Three of these carry the motor and rotor of a small centrifuge, 30,000 a year in all. They must keep the shake of an uneven load out of the case.

Each sits on a fixed plastic post, 5.9 mm thick at its lower end and 6.2 at the top. It is held between the deck above and a washer of 11 mm below, 16 mm apart. Midway it carries an ear 2 mm thick with a 10.4 mm hole, pushed on from one end.

The floating parts weigh roughly 120 g together, four filled tubes included, and run at about 5,400 rpm. Their natural swaying and rocking must lie below 4,000 rpm. Vertically, the ear may float 1 mm each way and must then stop firmly, because pulling the rotor off can load one ear with 24 N, up or down. Room temperature, 0 to 40 °C.

Two duties pull apart here: very soft in running, firm when someone tugs at the rotor. The isolator does the first, pressed in 30 Shore A silicone round a core pin. The second goes to hard stops on the ear.

The body is a hollow barrel, 12 mm across with a 9 mm bore, so it stands clear of the post. At each end a web only 0.6 mm thick joins it to a lip with a 6 mm opening that sits on the post. These webs are the soft spring.

The barrel's shoulders end 7 mm from the middle, and deck and washer are 8 mm away. After 1 mm of float the thick wall lands, but alone it can't stop the ear firmly: 24 N on its 49 mm² is 0.49 N/mm², and silicone this soft, with a modulus of about 1.1 N/mm², would let the ear go well over 1 mm further.

So I ask the motor bracket's designer for a rim round the isolator, 14.4 mm inside and 17 outside, standing 6 mm out from each face of the ear. It too ends 7 mm from the middle and lands after 1 mm. Two gaps in it, 10 mm wide, toward the motor and away from it, let pliers grip the isolator's end and draw it through the ear. That leaves 36 mm² of glass-filled nylon, which 24 N squeezes by less than 0.01 mm. For the lower rim to land on, I ask the housing's designer for a steel washer 20 mm across and 1 mm thick in place of the 11 mm one. The isolator's collars are 14.2 mm across and sit inside the rim.

The piece is 16.5 mm long in a space of 16, so the lips stay lightly squeezed and don't rattle. A groove 2 mm wide holds the ear between two collars. The bore is 1.5 times the lip's opening, and the silicone stretches over the core pin by that much when stripped.

CAD program (OpenSCAD, mm):

```openscad
// Isolator.
// A hollow barrel whose collar holds the ear. A thin web at each end springs it on a lip round the post,
// and its shoulders land softly on deck and washer; the hard stops are rims on the ear, 14.4 inside, round the collars.
// Silicone of 30 Shore A

$fn = 96;

MOUNT_H = 16;
EAR_T = 2;
EAR_HOLE = 10.4;
MOUNT_SQUEEZE = 0.5;
MOUNT_D = 12;
MOUNT_BORE = 9;
MOUNT_WEB = 0.6;
MOUNT_TRAVEL = 1;  // the drive floats so far up or down
BOSS_D = 6;

// Points of an arc about centre, from one angle to another
function arc(centre, radius, from, to, steps = $fn / 4) =
    [for (i = [0 : steps])
        let (a = from + (to - from) * i / steps)
        centre + radius * [cos(a), sin(a)]];

module half_profile() {
    groove = EAR_HOLE / 2;
    bore = MOUNT_BORE / 2;
    lip = BOSS_D / 2;
    barrel = MOUNT_D / 2;
    end = (MOUNT_H + MOUNT_SQUEEZE) / 2;
    shoulder = MOUNT_H / 2 - MOUNT_TRAVEL;

    edge = arc([barrel - 0.3, shoulder - 0.3], 0.3, 0, 90);
    lip_root = arc([lip + MOUNT_WEB + 0.3, shoulder + 0.3], 0.3, 270, 180);
    under_web = concat(
        arc([lip + 0.5, shoulder - MOUNT_WEB + 0.5], 0.5, 180, 270),
        arc([bore - 0.3, shoulder - MOUNT_WEB - 0.3], 0.3, 90, 0)
    );

    polygon(concat(
        [[bore, 0], [groove, 0], [groove, EAR_T / 2], [groove + 1.9, EAR_T / 2],
         [groove + 1.9, 2.2], [barrel, 2.8]],
        edge,
        lip_root,
        [[lip + MOUNT_WEB, end], [lip, end]],
        under_web
    ));
}

module isolator() {
    rotate_extrude()
        union() {
            half_profile();
            mirror([0, 1]) half_profile();
        }
}

isolator();
```
